Behind a wet test machine, this shell forms the back and side walls of a 12 kg electrical cabinet; separate roof, floor and lid close it, and 30 a year are needed. From the middle of the back, in mm, it hangs on M6 screws at x ±120, heights -207 and 118, and holds a 260 x 420 panel on M5 studs at x ±120, heights -121 and 88, whose units and wires reach 137.5 deep; the lid's inner face lies 138.5 deep and 3.5 off the shell, with M3 screws at x ±136.5, heights 0 and ±195. The left wall takes M16 glands 62 deep at heights -182 to -42 every 35, others 100 deep and 15 higher, one at height 8, and a 60 mm fan (72 deep, height 163); the right wall takes glands at (37, 8) and (52, -164) and an isolator's M4 screws 48 deep at heights 122 and 202.

Water is near, so I avoid a box folded on all sides, whose corners stay open. Back and side walls are one strip of 1.5 mm DC01 steel, laser-cut and folded to a 290 mm wide channel. Its straight ends let the roof and floor be welded on along the whole seam before coating.

The walls are 135 mm deep and 437 mm long. Their rear edges turn inward by 14 mm, which stiffens them and gives the lid's gasket and standoffs a flat face.

One person should be able to hang it, so the upper two holes are keyholes: an 11.5 mm opening passes the screw's head, and the cabinet drops 10 mm onto the shank. The lower two are plain. With 12 kg centred about 70 mm out, the upper pair is pulled by only some 25 N.

The fan's grille is five 4 mm slots cut in the wall itself.

The part in FreeCAD (millimetres):

```python
"""Cabinet. Back and side walls in one sheet, drawn lying on the back: z runs to the lid, x to the machine's left, y up. Roof and floor are welded on all round."""

import math

import FreeCAD as App
import Part
from FreeCAD import Vector

UP = Vector(0, 0, 1)
RIGHT = Vector(1, 0, 0)
LEFT = Vector(-1, 0, 0)
SIDES = (-1, 1)
CLEAR = {3: 3.4, 4: 4.5, 5: 5.5, 6: 6.6, 8: 9}
EDGE_BREAK = 0.3  # by the chamfer mill; on sheet that is too large for the tumbler, by a brush at the bench
CLINCH_HOLE = 4.2
PROFILE = 30  # slotted profile 30, slot 8
FRAME_D = 230
FRAME_Z = 110
TOP_Z = 465
LOW_SLOT = FRAME_Z + PROFILE / 2
TOP_SLOT = TOP_Z - PROFILE / 2
SHEET, BEND_R = 1.5, 1.5
CABINET_X, CABINET_Y, CABINET_Z, CABINET_W, CABINET_H, CABINET_D = 250, FRAME_D + PROFILE, 332, 290, 440, 140
CABINET_RETURN = 14
LID_STANDOFF = 5
LID_GAP = LID_STANDOFF - SHEET
CABINET_WALL = CABINET_D - SHEET - LID_GAP
LID_SCREWS = [(s * 136.5, k * 195) for s in SIDES for k in (-1, 0, 1)]  # from the cabinet's middle
VENT = (4, 50)
CABINET_SCREWS = [(CABINET_X + s * 120, z) for s in SIDES for z in (LOW_SLOT, TOP_SLOT)]
KEYHOLE_D, KEYHOLE_DROP = 11.5, 10  # the cabinet is hung over its upper screws
STUD_M = 5
PLATE_STUDS = [(CABINET_X + s * 120, z) for s in SIDES for z in (211, 420)]
GLAND_HOLE = 16.2
LEFT_GLANDS = [(y, z + rise) for z in (150, 185, 220, 255, 290) for y, rise in ((322, 0), (360, 15))] + [(360, 340)]  # two staggered rows
RIGHT_GLANDS = [(297, 340), (312, 168)]
ISOLATOR_Y = 308
ISOLATOR_Z = 494
ISOLATOR_SCREW = 40
FAN_Y = 332
FAN_Z = 495
FAN_PITCH = 50
FAN_HOLES = [(a * FAN_PITCH / 2, b * FAN_PITCH / 2) for a in SIDES for b in SIDES]
FAN_SLOTS = [(-16, 34), (-8, 50), (0, 54), (8, 50), (16, 34)]  # place and length


def holes(points, facing, d):
    """Cutters for holes through the sheet, from points in a face."""
    return [Part.makeCylinder(d / 2, SHEET, Vector(*p), facing * -1) for p in points]


def brushed(shape, edges, size):
    """Breaks a sheet's cut edges; size 0 leaves them as they come off the laser."""
    return shape.makeChamfer(size, edges) if size else shape


def rounded_block(inset, radius):
    """The cabinet's block, inset on its four long sides, with its long edges rounded."""
    length = CABINET_H - 2 * SHEET
    block = Part.makeBox(CABINET_W - 2 * inset, length, CABINET_WALL - 2 * inset,
                         Vector(-CABINET_W / 2 + inset, -length / 2, inset))
    return block.makeFillet(radius, [e for e in block.Edges if e.BoundBox.YLength > length / 2])


def seen_from_rear(x, z):
    """A place on the cabinet's back or the mounting plate, as the fitter sees it."""
    return CABINET_X - x, z - CABINET_Z


def keyhole(x, y):
    """Cutter for a keyhole in the back, with its screw seated at x, y."""
    r, neck = KEYHOLE_D / 2, CLEAR[6] / 2
    low = y - KEYHOLE_DROP
    shoulder = low + math.sqrt(r**2 - neck**2)
    a, b = Vector(x + neck, y, 0), Vector(x - neck, y, 0)
    c, d = Vector(x - neck, shoulder, 0), Vector(x + neck, shoulder, 0)
    outline = [
        Part.Arc(a, Vector(x, y + neck, 0), b),
        Part.LineSegment(b, c),
        Part.Arc(c, Vector(x, low - r, 0), d),
        Part.LineSegment(d, a),
    ]
    return Part.Face(Part.Wire([g.toShape() for g in outline])).extrude(UP * SHEET)


def vent(x, y, z, length):
    """Cutter for an upright slot in the left wall, from its middle and overall length."""
    r = VENT[0] / 2
    h = length / 2 - r
    a, b = Vector(x, y + r, z + h), Vector(x, y - r, z + h)
    c, d = Vector(x, y - r, z - h), Vector(x, y + r, z - h)
    outline = [
        Part.Arc(a, Vector(x, y, z + h + r), b),
        Part.LineSegment(b, c),
        Part.Arc(c, Vector(x, y, z - h - r), d),
        Part.LineSegment(d, a),
    ]
    return Part.Face(Part.Wire([g.toShape() for g in outline])).extrude(LEFT * SHEET)


edge = EDGE_BREAK

left, right = CABINET_W / 2, -CABINET_W / 2
on_wall = lambda wall, places: [(wall, z - CABINET_Z, y - CABINET_Y) for y, z in places]

# the bent sheet, open between the returns
opening = Part.makeBox(CABINET_W - 2 * CABINET_RETURN, CABINET_H, 4 * SHEET,
                       Vector(right + CABINET_RETURN, -CABINET_H / 2, CABINET_WALL - 2 * SHEET))
box = rounded_block(0, BEND_R + SHEET).cut(rounded_block(SHEET, BEND_R)).cut(opening)

cutters = holes([(*seen_from_rear(x, z), SHEET) for x, z in CABINET_SCREWS if z == LOW_SLOT], UP, CLEAR[6])
cutters += [keyhole(*seen_from_rear(x, z)) for x, z in CABINET_SCREWS if z == TOP_SLOT]
cutters += holes([(*seen_from_rear(*p), SHEET) for p in PLATE_STUDS], UP, STUD_M)
cutters += holes(on_wall(left, LEFT_GLANDS), RIGHT, GLAND_HOLE)
cutters += holes(on_wall(right, RIGHT_GLANDS), LEFT, GLAND_HOLE)
cutters += holes(on_wall(left, [(FAN_Y + a, FAN_Z + b) for a, b in FAN_HOLES]), RIGHT, CLEAR[5])
cutters += holes(on_wall(right, [(ISOLATOR_Y, ISOLATOR_Z + s * ISOLATOR_SCREW) for s in SIDES]), LEFT, CLEAR[4])
cutters += holes([(x, y, CABINET_WALL) for x, y in LID_SCREWS], UP, CLINCH_HOLE)

# the fan's grille
fan_y, fan_z = FAN_Z - CABINET_Z, FAN_Y - CABINET_Y
cutters += [vent(left, fan_y + place, fan_z, length) for place, length in FAN_SLOTS]
box = box.cut(cutters)
grille = [
    e for e in box.Edges
    if e.BoundBox.XLength < SHEET / 2
    and e.CenterOfMass.x > left - 2 * SHEET
    and abs(e.CenterOfMass.y - fan_y) < 20
    and abs(e.CenterOfMass.z - fan_z) < 30
]
box = brushed(box, grille, edge)

result = box
Part.show(result)
```
